The back of our sweeper's suction mouth is sealed by a flat rubber flap, 400 mm wide, 45 mm high and 4 mm thick, whose lower edge hangs 2 mm above the road. I want a part that holds its upper half evenly against the steel wall in front of it.

The wall has three M4 threads 36 mm above the road: one in the middle, one 170 mm to each side. The screws are button heads 10 mm long, and the wall is 4 mm thick. The wall's lower edge is 20 mm above the road. Stones push the flap rearward from inside, and it must be able to swing out for them.

Water, salt and grit all year; 60 a year.

Three screw heads alone would pull dimples into the rubber and let it gape between them, so a straight strip spreads their force over the whole 400 mm.

It is 20 mm high and centred on the screws, from 26 to 46 mm above the road. That leaves 24 mm of rubber free below it to swing out when a stone passes. A higher strip would grip no better and would stiffen the flap.

The thickness follows from the screws: 10 mm less 4 mm of wall and 4 mm of rubber leaves 2 mm. That is stiff enough over 170 mm to hold soft rubber.

I cut it by laser from stainless 304, since it is scoured and wet and is unscrewed with every new flap. The holes are 4.5 mm, and the corners have 3 mm radii so they don't cut the rubber or a hand. The laser leaves the long edges sharp, though, and the flap bends back over the lower one at every stone. So all edges are deburred and rounded by about 0.3 mm, on both faces, as the strip can be fitted either way round. It needs no bending and no coating.

The part in OpenSCAD (millimetres):

```openscad
// Skirt band.

$fn = 96;

inlet_skirt_width = 400;
inlet_skirt_screws = [for (x = [-170, 0, 170]) [x, 36]];
band_t = 2;
band_high = 20;
corner_r = 3;
clear_m4 = 4.5;
eps = 0.01;

module oblong(width, height, radius) {
    offset(r = radius)
        square([width - 2 * radius, height - 2 * radius], center = true);
}

difference() {
    linear_extrude(band_t)
        translate([0, inlet_skirt_screws[0][1]])
            oblong(inlet_skirt_width, band_high, corner_r);

    for (place = inlet_skirt_screws)
        translate([place[0], place[1], -eps])
            cylinder(d = clear_m4, h = band_t + 2 * eps);
}
```
